This part grips dry work at up to 170 °C for a robot: 48 kg hanging level at -60 kPa, with a safety factor of four. It encloses an aluminium disc, whose middle plane is the datum, plus towards the robot.

- Disc: 120 mm across, faces at ±4.75. Central 13 mm air port, widening to a 20 mm seat (21 at the mouth) in the plus face. Four 8.5 mm holes on a 40 mm circle and eight 10 mm holes on a 90 mm circle.
- Adapter flange: 65 mm across, comes to rest at +7.75, when its spigot, 20 mm across and 5.5 mm long, lands on the seat's floor at +2.25. No air may leak in beneath it.
- Four M8 socket heads, 13 mm across and 8 high, bear on the disc at -4.75 and are tightened from the work side.

Work may lie 10 mm low, and 1 mm steel sheet mustn't stay dished. Stay within 45 mm below the flange and 230 mm across when pressed. We need 2,000 a year.

At 170 °C, silicone of 50 Shore A is the fitting rubber. It is compression moulded round the primed disc and flows through the eight holes, which ties back and floor together.

The load needs 1,884 N, so at 0.06 MPa the lip is 200 mm across. The skirt tapers from about 6.5 mm at its root to 2.5 mm at the lip and gives 13 mm of stroke. Pressed down, it spreads to about 210 mm.

Twelve ribs with flat tops in one plane hold thin sheet. Gaps in their two rings lead air to the port, and four radial ribs keep the sheet off it. All ribs lie within 119 mm, so the disc backs them.

Pockets of 14 mm bare the metal under the screw heads, which stay 4 mm behind the rib tops. The back skin fills the 3 mm up to the flange. A 0.6 mm bead at 60 mm diameter seals round the seat and the four screw holes. The rubber stands back 0.25 mm from port and seat, where the mould shuts on metal.

The model, in CadQuery:

```python
"""Silicone cup. Translucent silicone, 50 Shore A."""

import math

import cadquery as cq

LIP_D = 200
HEIGHT = 37.5
SEAL_D = 197  # the edge that first meets the work
LIP_RISE = 2
SKIRT_H = 23
LEDGE_D = 153
LEDGE_H = 26
LEDGE_ROUND = 1.5
BACK_D = 142
BACK_ROUND = 6
NECK_ROUND = 2.5
BEAD_D = 60  # the ring that seals under the adapter's flange
BEAD_W = 2
BEAD_H = 0.6
EDGE_ROUND = 0.5
STROKE = 13  # from the free lip to the rib tops
RIB_H = 5
RIB_W = 7
TABLE_D = 135
TABLE_H = 2
WELL_D = 56
ROOT_D = 139
RIB_RINGS = [(33, 42), (56, 64)]  # each ring's mean radius, and the degrees between the centres of an arc's round ends
SPOKE_INNER_D = 20
SPOKE_OUTER_D = 44
BOLT_CIRCLE = 40
BOLT_COUNT = 4
BOLT_HOLE_D = 8.5
BOLT_CHAMFER = 0.5  # leads the screw in and clears the 9.2 fillet under its head
POCKET_D = 14  # takes the head of an ISO 4762 M8 x 25 screw, which then stands 12.5 into the adapter's blind thread, 15 deep
PORT_D = 13
SEAT_D = 20  # H9, bare metal; the adapter's spigot is 20 d9 and has 0.07 to 0.17 of play
SEAT_DEPTH = 2.5  # into the plate
SEAT_CHAMFER = 0.5  # leads the spigot in
PORT_CHAMFER = 0.2
SHUT_LAND = 0.25  # the rubber stands back so far from port and seat, where the mould's pins shut on the plate
SKIN = 3
PLATE_D = 120
PLATE_T = 9.5  # +-0.03; leaves 7 under the seat to bear the screws' preload
KEY_CIRCLE = 90  # holes through which the rubber ties the skin to the floor
KEY_COUNT = 8
KEY_D = 10
BACK_Z = PLATE_T / 2 + SKIN
SEAT_Z = PLATE_T / 2 - SEAT_DEPTH
LIP_Z = BACK_Z - HEIGHT
RIB_Z = LIP_Z + STROKE
TABLE_Z = RIB_Z + RIB_H
FLOOR_Z = TABLE_Z + TABLE_H


def mouth(diameter, z):
    """Selects the edge of a central bore at a level."""
    r = diameter / 2 + 0.1
    return cq.selectors.BoxSelector((-r, -r, z - 0.1), (r, r, z + 0.1), boundingbox=True)


def make_backing_plate():
    plate = (
        cq.Workplane("XY")
        .circle(PLATE_D / 2)
        .circle(PORT_D / 2)
        .polarArray(BOLT_CIRCLE / 2, 0, 360, BOLT_COUNT)
        .circle(BOLT_HOLE_D / 2)
        .polarArray(KEY_CIRCLE / 2, 0, 360, KEY_COUNT)
        .circle(KEY_D / 2)
        .extrude(PLATE_T / 2, both=True)
    )
    # The screw holes are the smallest.
    plate = plate.faces("<Z").edges(cq.selectors.RadiusNthSelector(0)).chamfer(BOLT_CHAMFER)

    # A spigot as long as SKIN + SEAT_DEPTH lands on the seat's floor when the bead is flat, a squeeze of 17%.
    seat = cq.Workplane("XY", origin=(0, 0, SEAT_Z)).circle(SEAT_D / 2).extrude(SEAT_DEPTH)
    plate = plate.cut(seat)
    plate = plate.edges(mouth(SEAT_D, PLATE_T / 2)).chamfer(SEAT_CHAMFER)
    return plate.edges(mouth(PORT_D, SEAT_Z)).chamfer(PORT_CHAMFER)


def cup_section():
    """Half the section of the rubber: from the axis along the working face to the lip, and back over the outside."""
    corners = [  # radius, level, rounding
        (0, FLOOR_Z, 0),
        (WELL_D / 2, FLOOR_Z, EDGE_ROUND),
        (WELL_D / 2, TABLE_Z, EDGE_ROUND),
        (TABLE_D / 2, TABLE_Z, EDGE_ROUND),
        (TABLE_D / 2, FLOOR_Z, EDGE_ROUND),
        (ROOT_D / 2, FLOOR_Z, NECK_ROUND),
        (SEAL_D / 2, LIP_Z, 0),
        (LIP_D / 2, LIP_Z + LIP_RISE, 0),
        (LEDGE_D / 2, LIP_Z + SKIRT_H, LEDGE_ROUND),
        (LEDGE_D / 2, LIP_Z + LEDGE_H, LEDGE_ROUND),
        (BACK_D / 2, LIP_Z + LEDGE_H, NECK_ROUND),
        (BACK_D / 2, BACK_Z, BACK_ROUND),
        (0, BACK_Z, 0),
    ]
    points = [(r, z) for r, z, _ in corners]
    section = cq.Sketch().polygon(points + points[:1])
    for r, z, rounding in corners:
        if rounding:
            section = section.reset().vertices(cq.selectors.NearestToPointSelector((r, z, 0))).fillet(rounding)
    return section.reset()


def arc_rib(radius, span):
    """A rib along an arc that is centred on +x, with round ends."""
    c, s = math.cos(math.radians(span / 2)), math.sin(math.radians(span / 2))
    r_in, r_out = radius - RIB_W / 2, radius + RIB_W / 2
    tip_x, tip_y = radius * c - RIB_W / 2 * s, radius * s + RIB_W / 2 * c
    return (
        cq.Workplane("XY", origin=(0, 0, RIB_Z))
        .moveTo(r_in * c, -r_in * s)
        .threePointArc((r_in, 0), (r_in * c, r_in * s))
        .threePointArc((tip_x, tip_y), (r_out * c, r_out * s))
        .threePointArc((r_out, 0), (r_out * c, -r_out * s))
        .threePointArc((tip_x, -tip_y), (r_in * c, -r_in * s))
        .close()
        .extrude(RIB_H)
    )


def round_ribs(cup, z):
    """Round the ribs' outlines at a level; the full circles there belong to the revolved body."""
    return cup.edges().filter(lambda e: abs(e.Center().z - z) < 1e-3 and not e.IsClosed()).fillet(EDGE_ROUND)


def cup_body():
    """The rubber with its ribs and its air passage, before the screw holes."""
    bead = (
        cq.Workplane("XZ")
        .moveTo((BEAD_D - BEAD_W) / 2, BACK_Z)
        .threePointArc((BEAD_D / 2, BACK_Z + BEAD_H), ((BEAD_D + BEAD_W) / 2, BACK_Z))
        .close()
        .revolve(360, (0, 0, 0), (0, 1, 0))
    )
    cup = cq.Workplane("XZ").placeSketch(cup_section()).revolve(360, (0, 0, 0), (0, 1, 0)).union(bead)

    # Two rings of arc ribs, an arc of each behind every screw; their gaps lead the air to the port.
    for radius, span in RIB_RINGS:
        rib = arc_rib(radius, span)
        for i in range(BOLT_COUNT):
            cup = cup.union(rib.rotate((0, 0, 0), (0, 0, 1), i * 360 / BOLT_COUNT))
    cup = round_ribs(cup, TABLE_Z)

    # Radial ribs between the screws keep the work off the port.
    base = cq.Workplane("XY", origin=(0, 0, RIB_Z))
    spoke = (
        base.center(SPOKE_OUTER_D / 4, 0)
        .slot2D(SPOKE_OUTER_D / 2, RIB_W)
        .extrude(RIB_H + TABLE_H)
        .cut(base.circle(SPOKE_INNER_D / 2).extrude(RIB_H + TABLE_H))
    )
    for i in range(BOLT_COUNT):
        cup = cup.union(spoke.rotate((0, 0, 0), (0, 0, 1), (i + 0.5) * 360 / BOLT_COUNT))
    cup = round_ribs(cup, FLOOR_Z)
    cup = round_ribs(cup, RIB_Z)

    # A bore with a rounded mouth runs from the floor to the port, and another from the back to the seat.
    for metal_d, mouth_z in ((PORT_D, FLOOR_Z), (SEAT_D + 2 * SEAT_CHAMFER, BACK_Z)):
        bore_d = metal_d + 2 * SHUT_LAND
        cup = cup.cut(cq.Workplane("XY").circle(bore_d / 2).extrude(mouth_z))
        cup = cup.edges(mouth(bore_d, mouth_z)).fillet(EDGE_ROUND)
    return cup


cup, plate = cup_body(), make_backing_plate()

# Pockets in the floor and holes in the skin are in line with the plate's screw holes.
# The pockets bare the plate, so that the screw heads bear on metal
for diameter, mouth_z in ((POCKET_D, FLOOR_Z), (BOLT_HOLE_D, BACK_Z)):
    holes = (
        cq.Workplane("XY")
        .polarArray(BOLT_CIRCLE / 2, 0, 360, BOLT_COUNT)
        .circle(diameter / 2)
        .extrude(mouth_z)
    )
    cup = cup.cut(holes)

result = cup.cut(plate)
```
